- One of two facing rings that seal a sliding paddle in a 3-inch water valve. The same ring seals the joint between body and flange.
- Datum: the paddle's middle plane and the pipe axis.
- Paddle: 4.5 mm thick, greased. Pressure shifts it up to 0.3 mm either way, and its bevelled edge enters between the rings.
- Body: an 81 mm port whose ledge is 3.2 mm from the plane at its edge and slopes back to 5.6 mm at 88 mm diameter. From there a flat recess floor runs out to 93 mm.
- Flange: a ring 85 mm across, its end 6 mm from the plane near the bore and 7 mm at its rim. Round it, a groove out to 93 mm has its floor at 13.3 mm.
- The waterway stays at least 76.4 mm.
- 2.07 bar from either side, 4.14 bar in test; chlorinated water.
- Low drag: the valve is pulled by hand.
- 100,000 a year.

The ring must be soft on the paddle and firm as a gasket. A 65 Shore A thermoplastic elastomer does both and moulds quickly, without a cure. The gate sits on the outer rim, away from the lip.

The lip leans through the port with a rounded tip 1.6 mm wide. Its crest lies 1.75 mm from the middle plane, so the paddle pushes it back 0.5 mm. That still leaves 0.2 mm when the paddle shifts away. Behind the lip, the relief is 0.6 mm at the bore and 0.37 mm under the crest. The lip bends that far before it rests on the flange's ring, and only the remainder is crushed: 0.13 mm with the paddle centred, and 0.43 mm, or 11% of the 4 mm of rubber there, when pressure shifts the paddle against it. This keeps the drag lower than a lip with no relief would.

The foot carries a bead on the body side and a slim fin on the flange side. Together they stand 8.8 mm high in 7.7 mm of room, a squeeze of about 12%. The fin is 2.2 mm wide at its root in a 4 mm groove, so the rubber has room to bulge.

The 84.8 mm bore grips the flange's ring, and the 92.4 mm rim centres it in the recess.

CAD program (CadQuery, mm):

```python
"""Port seal. A squat lip that leans over the body's seat onto the paddle, and a foot with a bead and a fin, the gasket between body and flange."""

import cadquery as cq

WATERWAY = 76.6
RING_D, RING_END, RING_SLOPE = 85, 6, 1  # the ring that carries the seal and backs its lip
GROOVE_FLOOR = 13.3
RECESS_D, RECESS_FLOOR = 93, 5.6
SEAT_D, SEAT_BACK, SEAT_ROOT_D = 81, 3.2, 88  # the ledge round the port that takes the paddle's thrust
PADDLE_T = 4.5
LIP_SQUEEZE, LIP_RELIEF = 0.5, 0.6
LIP_W, LIP_H = 1.6, 0.7
BODY_BEAD, FLANGE_BEAD, BEAD_W = 0.2, 0.9, 1.2  # together they squeeze the foot by 12 %
FOOT_TOP, FIN_W = 8.8, 2.2  # the slim fin presses less on the body, so that its walls don't pinch the paddle
SEAL_GRIP, SEAL_PLAY = 0.1, 0.3  # a side: it is stretched over the flange's ring, and centres that in the recess

bore, ring, rim = WATERWAY / 2, RING_D / 2 - SEAL_GRIP, RECESS_D / 2 - SEAL_PLAY
tip, crest = PADDLE_T / 2 - LIP_SQUEEZE, GROOVE_FLOOR + FLANGE_BEAD
outer = rim - SEAL_PLAY
middle, inner = outer - BEAD_W / 2, outer - BEAD_W

seal = (
    cq.Workplane("XZ")
    # wiper
    .moveTo(bore, tip + LIP_H)
    .threePointArc((bore + LIP_W / 2, tip), (bore + LIP_W, tip + LIP_H))
    .lineTo(SEAT_D / 2 - SEAL_PLAY, SEAT_BACK + 0.1)
    .lineTo(SEAT_ROOT_D / 2, RECESS_FLOOR)
    # bead
    .lineTo(inner, RECESS_FLOOR)
    .threePointArc((middle, RECESS_FLOOR - BODY_BEAD), (outer, RECESS_FLOOR))
    .lineTo(rim, RECESS_FLOOR)
    .lineTo(rim, FOOT_TOP)
    # fin
    .lineTo(outer, crest - BEAD_W / 2)
    .threePointArc((middle, crest), (inner, crest - BEAD_W / 2))
    .lineTo(rim - FIN_W, FOOT_TOP)
    .lineTo(ring, FOOT_TOP)
    .lineTo(ring, RING_END + RING_SLOPE)
    .lineTo(bore, RING_END - LIP_RELIEF)
    .close()
    .revolve(360, (0, 0), (0, 1))
)

result = seal
```
